- Four of these carry the top plate of a robot's stand, one along each side.
- Each fits between two legs whose facing walls are 610 mm apart, and is welded to both. The legs' outer faces are the datum; the beam lies flush with them.
- The top plate rests on it and is welded along it. Screw ends of 20 mm diameter come through that plate on a line 135 mm in from the datum, and must stay free.
- Ribs 195 mm long are welded under both ends.
- Load: the robot's base presses on one side with up to 16 kN. The top should barely give, as the robot's tool works 2.2 m out.
- Indoors. Yearly need: 1,200.

Stiffness matters more than strength here, so the section stands on edge: rectangular tube, 150 mm high and 100 mm wide, with 5 mm wall. In S235 it is a stock section, sawn to 610 mm.

Taking all 16 kN at mid-span, the bending moment is 16 × 0.61/4 = 2.4 kN·m. The section has about 100 cm³, so the stress is near 25 MPa. The sag is about 0.07 mm: 0.05 mm from bending, and 0.02 mm from shear in the side walls, which counts in so short a beam.

The width stops short of the screws. Their near edge is 125 mm from the outer face, so a 100 mm beam leaves 25 mm.

Both ends are closed by the legs as they are welded. A 6 mm hole in the middle of the underside lets the heated air out; it lies between the ribs and away from every seam. The ends are cut square.

The model, in build123d:

```python
"""Beam. It runs along z from one end, with y up; its section is centred on the origin, so the face that lies flush with the legs is at x = -50."""

import math
from itertools import zip_longest
from typing import NamedTuple
from build123d import *

PEDESTAL_W = 850
LEAD_IN = 1  # chamfer at the mouth of every seat
EDGE_BREAK = 1  # where a hand meets the machined edge of a casting or of a plasma-cut plate
PITCH = {3: 0.5, 4: 0.7, 5: 0.8, 6: 1, 8: 1.25, 10: 1.5, 12: 1.75, 16: 2, 20: 2.5}  # ISO coarse threads


class Holes(NamedTuple):
    """Drilled holes in a face whose z points out of the metal."""
    face: Plane
    spots: list
    d: float
    depth: float
    kind: str = "through"  # through, blind, reamed, tapped or tapped through
    sunk: tuple = ()  # counterbore: diameter and depth
    fine: float = 0  # pitch of a fine thread
    point: float = 0.18  # of the drill, in diameters
    eased: float = 0  # chamfer at the counterbore's mouth

    @property
    def pitch(self):
        return self.fine or PITCH[self.d]

    @property
    def drill(self):
        """Diameter and depth of the drill."""
        if self.kind.startswith("tapped"):
            return math.ceil((self.d - self.pitch) * 10 - 1e-6) / 10, self.depth + 3 * self.pitch * (self.kind == "tapped")
        return self.d, self.depth


class Seat(NamedTuple):
    """A stepped bore about the z of its face: (diameter, depth) of each step, the widest first."""
    face: Plane
    steps: list
    eased: float = 0  # lead-in of the second step


class Rim(NamedTuple):
    """The broken edges round bosses that are faced; d is their diameter at the face."""
    face: Plane
    d: float
    spots: list = [(0, 0)]


def turned(*profile):
    """A solid about z from a closed profile of (radius, z) points."""
    with BuildPart(mode=Mode.PRIVATE) as part:
        with BuildSketch(Plane.XZ):
            with BuildLine():
                Polyline(*[p for p, q in zip(profile, profile[1:] + profile[:1]) if math.dist(p, q) > 1e-6], close=True)
            make_face()
        revolve(axis=Axis.Z)
    return part.part


def at(plane, spots=((0, 0),)):
    """The places of spots on a face."""
    return [plane.location * Pos(*spot) for spot in spots]


def hollow_of(cut):
    """What one hole of a pattern, a seat or a rim takes away."""
    if isinstance(cut, Rim):
        r, b = cut.d / 2, EDGE_BREAK
        return turned((r - 2 * b, b), (r + b, b), (r + b, -2 * b))
    if isinstance(cut, Seat):
        wall, top = [(0, 0)], 0
        for (d, depth), lead in zip_longest(cut.steps, (LEAD_IN, cut.eased)[:len(cut.steps)], fillvalue=0):
            wall += [(d / 2 + lead, -top), (d / 2, -top - lead), (d / 2, -depth)]
            top = depth
        return turned(*wall, (0, -top))
    sunk_d, sunk = cut.sunk or (cut.d, 0)
    drill, deep = cut.drill
    wall = [(0, 0), (sunk_d / 2 + cut.eased, 0), (sunk_d / 2, -cut.eased), (sunk_d / 2, -sunk), (cut.d / 2, -sunk), (cut.d / 2, -cut.depth)]
    if cut.kind.endswith("through"):
        return turned(*wall, (0, -cut.depth))
    return turned(*wall, (drill / 2, -cut.depth), (drill / 2, -deep), (0, -deep - cut.point * drill))


def machined(*cuts):
    """The hollows of seats, rims and hole patterns, in their places."""
    return [place * hollow for cut in cuts for hollow in [hollow_of(cut)] for place in at(cut.face, getattr(cut, "spots", [(0, 0)]))]


LEG, TUBE_WALL, TUBE_CORNER = 120, 5, 10
BEAM_H, BEAM_W = 150, 100
VENT_D = 6  # lets the air out of closed tubes as they are welded
SPAN = PEDESTAL_W - 2 * LEG


def tube_vent(height, length):
    return Holes(Plane((0, -height / 2, length / 2), z_dir=(0, -1, 0)), [(0, 0)], VENT_D, TUBE_WALL)


width = BEAM_W
height = BEAM_H
length = SPAN
vent = True

with BuildPart() as tube:
    with BuildSketch():
        RectangleRounded(width, height, TUBE_CORNER)
        RectangleRounded(width - 2 * TUBE_WALL, height - 2 * TUBE_WALL, TUBE_CORNER - TUBE_WALL, mode=Mode.SUBTRACT)
    extrude(amount=length)
    if vent:
        add(machined(tube_vent(height, length)), mode=Mode.SUBTRACT)

result = tube.part
```
